Design the right half of the cover over the helicopter's tail gear case and tail servo. It keeps off spray, mud and straw. The left half meets it on the machine's middle plane.

Origin: middle of the tail shaft; x forward, y left, z up. The gear case fills x -16 to 53, z ±22 from x 26 forward and z ±16 behind x 20, with rounded rear corners, and ends in a flat plate at y = -29. The plate has M3 threads at x 48, z ±8. The servo and its bracket reach out to y = -94, within x 5 to 27 and up to z 37. The servo's arm, its link and the pitch slider move beside them, back to x -7 and within z ±7.

On the middle plane, a 30 mm boom leaves forward along x, a 5 mm skid wire leaves downward at x 44, and a 2.5 mm lead leaves forward at z -24. The tail shaft comes out on the left only.

It hangs 1.25 m behind the rotor mast, so weight upsets the balance. Sun, crop chemicals and vibration at 107 Hz. 300 a year.

Weight and shape decide this one: a thin closed shell round awkward contents. I mould it in ASA, which stands sunlight, with a wall of 1.5 mm.

Two simple forms cover everything. A ball of 48 mm radius, centred 38 mm ahead of the shaft, encloses most of the gear case. A barrel of 35 mm radius covers the case's rear end, runs 98 mm to the right over the servo, and leaves about 3 mm beyond the bracket's end. A short collar closes on the boom.

The openings for boom, skid wire and lead all lie on the middle plane, so each half has half of every hole. The tool opens along y without side cores, and the barrel leans by 1 degree for release. The joint face stands back 0.1 mm, so the halves never fight each other.

Two hollow posts reach in to the plate. The screw heads sit at the bottom of them, so short M3 × 8 screws do.

The part in CadQuery (millimetres):

```python
"""Tail cover right."""

import math
import cadquery as cq

CLEAR = {3: 3.4, 4: 4.5, 5: 5.5, 6: 6.6}  # clearance holes, ISO 273
DRAFT = 1  # degrees, on moulded walls
MITRE_BACK = 22
BOOM_D = 30
PLATE_T = 7
COVER_POSTS = [(48, -8), (48, 8)]
PLATE_OUT = MITRE_BACK + PLATE_T
BALL_X, BALL_R, BARREL_AT, BARREL_R, BARREL_RIGHT, COVER_WALL = 38, 48, (10, 10), 35, 98, 1.5  # blue cover
COVER_GAP = 0.2  # between the cover's halves
STINGER_X = 44
STINGER_D = 5
HOSE_DROP = 24


def drafted(depth):
    """How far a moulded wall leans over that depth."""
    return depth * math.tan(math.radians(DRAFT))


def cones(spots, out, r1, r2, length):
    """Cones pointing right (-Y) from the (x, z) spots, starting that far out."""
    cone = cq.Solid.makeCone(r1, r2, length)
    return (
        cq.Workplane("XZ", origin=(0, -out, 0))
        .pushPoints(spots)
        .eachpoint(lambda loc: cone.moved(loc), True)
    )


def cover_form(wall):
    """The blue cover, less wall all round: a ball on the boom and a barrel across it."""
    length, r = BARREL_RIGHT - wall, BARREL_R - wall
    barrel = cones([BARREL_AT], 0, r, r - drafted(length), length).faces("<Y").edges().fillet(5 - wall)
    ball = cq.Workplane("YZ", origin=(BALL_X, 0, 0)).sphere(BALL_R - wall)
    return barrel.union(ball)


def cover_outside():
    """With the collar on the boom and the pockets of the screws' heads."""
    lip, r = BALL_X + BALL_R + 4, BOOM_D / 2
    collar = (
        cq.Workplane("XY")
        .polyline([(lip - 12, 0), (lip - 12, r + 2.7), (lip - 2, r + 2.7), (lip, r + 0.9), (lip + 0.3, r - 1), (lip + 0.3, 0)])
        .close()
        .revolve(360, (0, 0, 0), (1, 0, 0))
    )
    pockets = cones(COVER_POSTS, PLATE_OUT + COVER_WALL, 3.1, 3.1 + drafted(20), 20)
    return cover_form(0).union(collar).cut(pockets)


def cover_inside():
    """The room round the two posts, and the ways out of it: boom, tail skid, servo lead and screws."""
    reach = BALL_R + 10
    posts = cones(COVER_POSTS, PLATE_OUT, 4.6, 4.6 + drafted(20), 20)
    screws = (
        cq.Workplane("XZ", origin=(0, -PLATE_OUT, 0))
        .pushPoints(COVER_POSTS)
        .circle(CLEAR[3] / 2)
        .extrude(COVER_WALL)
    )
    boom = cq.Workplane("YZ", origin=(BALL_X, 0, 0)).circle((BOOM_D + 0.6) / 2).extrude(reach)
    skid = cq.Workplane("XY", origin=(STINGER_X, 0, 0)).circle((STINGER_D + 3) / 2).extrude(-reach)
    lead = cq.Workplane("YZ", origin=(BALL_X, 0, -HOSE_DROP)).circle(5 / 2).extrude(reach)
    return cover_form(COVER_WALL).cut(posts).union(screws).union(boom).union(skid).union(lead)


other_half = cq.Workplane("XZ", origin=(0, -COVER_GAP / 2, 0)).rect(400, 400).extrude(-200)

cover = cover_outside().cut(cover_inside()).cut(other_half)

result = cover
```
